Job: hold one end of a 20 mm pivot pin on the chassis of a floor robot. Two stand face to face, 64 mm apart, with a swinging arm between them; one drawing should serve both places.

Datum is the pin's axis.
- The chassis plate's top lies 34 mm below it. The plate is steel, 7.94 mm thick, and has a slot of 30.4 × 9.9 mm under the pin, its length square to the pin.
- A small plate that locks the pin is held by two M6 screws, 19 mm to each side of the axis and 16 mm below it.
- A motor passes about 45 mm above the axis.

Loads: the pin pushes up with 2.7 kN, and up to 1 kN acts along the pin. The pair's bores must be in line once the chassis has been welded. We build 800 a year for dry indoor use.

Welding to a steel chassis settles the material: S235 plate, laser-cut. The slot suits 9.53 mm stock, and a 30 × 6 mm tab places the foot.

The sideways load governs. 1 kN at 34 mm bends the foot with 34 N m; 58 mm of width and 9.53 mm of thickness give 878 mm³, so 39 MPa. The pin itself asks little: 2,700 / (20 × 9.53) = 14 MPa in the bore, and about 8 MPa in the metal beside it.

Because the pin pushes upward, the bore needs metal above it. The top stands 22 mm over the axis, which leaves 12 mm. The shoulders slope in to follow the eye and stay far below the motor.

Welding pulls the plates about, so the 20 mm bore is reamed afterwards, through both in one pass. The laser makes this hole 19 mm, which leaves the reamer 0.5 mm all round; a hole of the full 20 mm would leave it nothing to cut. The two M6 holes are in every piece, used or not, so one drawing fits inside and outside.

The part in CadQuery (millimetres):

```python
"""Pivot cheek, drawn flat about the pin's axis: y is up, z runs along the pin. BASE_Z and PIVOT_Z are heights over the floor."""

import cadquery as cq

THICK = 9.53
BASE_Z = 26
PIVOT_Z = 60
PIN_D = 20
REAMING = 1  # left in the bore's diameter; each pair is reamed in line to PIN_D after welding
CHEEK_W, CHEEK_TOP, CHEEK_TAB, KEEPER_HOLES = 58, 22, (30, 6), (38, -16)

KEEPER_SCREWS = [(x, KEEPER_HOLES[1]) for x in (-KEEPER_HOLES[0] / 2, KEEPER_HOLES[0] / 2)]

foot = BASE_Z - PIVOT_Z
right = [(CHEEK_W / 2, foot), (CHEEK_W / 2, 0), (12, CHEEK_TOP)]

tab = (
    cq.Workplane("XY")
    .center(0, foot - CHEEK_TAB[1] / 2)
    .rect(*CHEEK_TAB)
    .extrude(THICK)
)

cheek = (
    cq.Workplane("XY")
    .polyline(right + [(-x, y) for x, y in right[::-1]])
    .close()
    .extrude(THICK)
    .edges("|Z")
    .edges("not <Y")
    .fillet(15)
    .union(tab)
    .faces(">Z")
    .workplane(origin=(0, 0, 0))
    .hole(PIN_D - REAMING)
    .pushPoints(KEEPER_SCREWS)
    .hole(6)
)

result = cheek
```
